Where a 4 mm test rod slides through the cover of an oil relay, its O-ring, 4 mm bore and 1.5 mm cord, lies in a guide that is open at the bottom, and this bush has to shut the ring in. Measured from the guide's lower end, a flat face 8.4 mm across, the hole is 6.5 mm wide and 6.5 mm deep, flares to 7.2 mm over its first 1 mm, and must keep 2 mm free at the top for the ring; guide and bush then go down together through a 9 mm hole. A 7 mm clip on the rod stops against the bush from below, pressed by a 3.6 N spring and, on test, 2.5 bar on the rod, 0.25 × π × 2² = 3.1 N; we need 2,000 a year, for oil at 100 °C.

Almost every force on the bush pushes it further in: the spring and the oil both drive the clip up against it, with 3.6 + 3.1 = 6.7 N on test. Only friction pulls the other way, as the rod goes down. A light press fit is therefore enough, with no thread or glue. The barrel is 6.53 mm in a 6.5 mm hole and grips for about 3.3 mm beyond the flare.

The barrel is 4.5 mm long, which leaves the ring its 2 mm. A collar 1 mm thick lands on the guide's end and sets this depth without measuring. At 8 mm across it gives the 7 mm clip a full seat and still passes the 9 mm hole.

The 4.1 mm bore leaves 0.05 mm round the rod and steadies it below the seal. Bore, barrel and collar are all round, so the bush is turned from C360 brass bar, then tumbled.

The part in OpenSCAD (millimetres):

```openscad
// Seal bush. It shuts the rod's O-ring in from below.

$fn = 96;

rod_bore = 4.1;
seal_bush_d = 6.53;
seal_bush_l = 4.5;
seal_collar_d = 8;
seal_collar = 1;

r = seal_bush_d / 2;
bore = rod_bore / 2;
collar = seal_collar_d / 2;

// An outline of (radius, height) revolved about Z.
rotate_extrude()
    polygon([
        [bore, -seal_collar],
        [collar, -seal_collar],
        [collar, 0],
        [r, 0],
        [r, seal_bush_l - 0.2],
        [r - 0.2, seal_bush_l],
        [bore, seal_bush_l]
    ]);
```
